A 25 mm drive shaft sits in the hollow output sleeve of a mower's gearbox and must not slide out when the machine leans across a slope, which can bring 2 kN along the shaft. The sleeve is 40 mm outside, with a 1 mm chamfer at its bore, and turns flush with the fixed casing round it; the shaft ends 2 mm inside the sleeve and has an M10 thread for a hexagon screw of 16 mm across flats. Design the piece between screw head and sleeve, for 400 a year.

The piece has to bridge from the screw's head to the sleeve's end and turn with both. A plain disc does that, laser cut from 6 mm S355, tumbled and powder coated.

Its diameter is 38 mm. The casing is flush with the sleeve and stands still, so a disc wider than 40 mm would rub on it. Inside, contact starts at 27 mm, beyond the chamfer. The ring between has over 500 mm² of contact, and 2 kN on it is under 4 MPa.

The hole is 11 mm for the M10 screw. Because the shaft stops short of the sleeve's end, the disc seats on the sleeve, and the screw can draw the shaft tight.

CAD program (build123d, mm):

```python
"""Shaft end washer."""

from build123d import *

T_LINK = 6
CLEAR = {3: 3.4, 4: 4.5, 5: 5.5, 6: 6.6, 8: 9, 10: 11, 12: 13}


def holes(d, places, depth, plane=Plane.XY):
    """Holes from plane along its normal."""
    add([Solid.make_cylinder(d / 2, depth, plane.shift_origin(plane.from_local_coords(p))) for p in places], mode=Mode.SUBTRACT)


def plate(face, t, *drilled):
    """A flat piece on z = 0; drilled: (diameter, places)."""
    with BuildPart() as p:
        extrude(face, t)
        for d, places in drilled:
            holes(d, places, t)
    return p.part


result = plate(Circle(19), T_LINK, (CLEAR[10], [(0, 0)]))
```
